- Closes the open top and the open back of a welded oil tank that feeds a press cylinder by gravity.
- Datum: the lower rear edge of the tank's shell, at the left end plate's inner face.
- Shell: its 4 mm floor ends at the datum. Its front wall ends 1,295 mm forward and 605 mm up.
- End plates: inner faces 820 mm apart.
- Breather: G1 1/2 thread, upright, 410 mm along and 760 mm forward. It passes about 3,000 l/min of air at each stroke.
- Oil stands up to 555 mm above the datum, so the pressure at the floor is about 0.05 bar. The joints must be oil-tight.
- Room: a guard roof 648 mm above the datum, and a cover at least 16 mm behind it.
- The shell's seams and pipe stubs are welded from inside first.
- Yearly number: 120.

Two sides of the tank are open, and one folded sheet closes both. The top is 1,295 x 820 mm and turns down at the rear into a back 606 mm high, which stands on the shell's floor. The bend replaces an 820 mm weld that would have to be oil-tight.

It also leaves the tank open at top and back until the end, so the other seams and the pipe stubs can be reached from inside. This sheet then goes on last and is welded round its edges.

I laser-cut it from S235, which welds easily to the shell, and paint it. At 120 a year that needs no tooling.

The sheet is 5 mm thick for the breather, which screws straight into it. A G1 1/2 thread has a pitch of 2.309 mm, so 5 mm gives two full turns; 4 mm would give 1.7. No welded boss is needed.

CAD program (OpenSCAD, mm):

```openscad
// Header tank lid.
// The origin lies at the left end plate's inner face, 350 mm forward of the brief's datum and 605 mm above it.
// x runs along the tank, y to the rear and z up.

$fn = 96;

eps = 0.01;

G1_1_2 = 47.8;

HEADER_L = 820;
HEADER_W = 350;
HEADER_H = 605;
HEADER_T = 4;
HEADER_LID_T = 5;
HEADER_Y = 410;
HEADER_REACH = 945;
HEADER_BREATHER = [HEADER_L / 2, -HEADER_Y];

function arc(centre, r, start, end, steps = $fn / 4) =
    [for (i = [0 : steps])
        let (a = start + (end - start) * i / steps)
        centre + r * [cos(a), sin(a)]];

// The section of the folded sheet; the bend has an inside radius of one thickness.
module folded(t) {
    bend = [HEADER_W - 2 * t, HEADER_LID_T - 2 * t];
    polygon(concat(
        [[HEADER_W, HEADER_T - HEADER_H]],
        arc(bend, 2 * t, 0, 90),
        [[-HEADER_REACH, HEADER_LID_T], [-HEADER_REACH, HEADER_LID_T - t]],
        arc(bend, t, 90, 0),
        [[HEADER_W - t, HEADER_T - HEADER_H]]
    ));
}

module lid() {
    difference() {
        rotate([90, 0, 90])
            linear_extrude(HEADER_L)
                folded(HEADER_LID_T);
        translate([HEADER_BREATHER[0], HEADER_BREATHER[1], -eps])
            cylinder(d = G1_1_2, h = HEADER_LID_T + 2 * eps);
    }
}

lid();
```
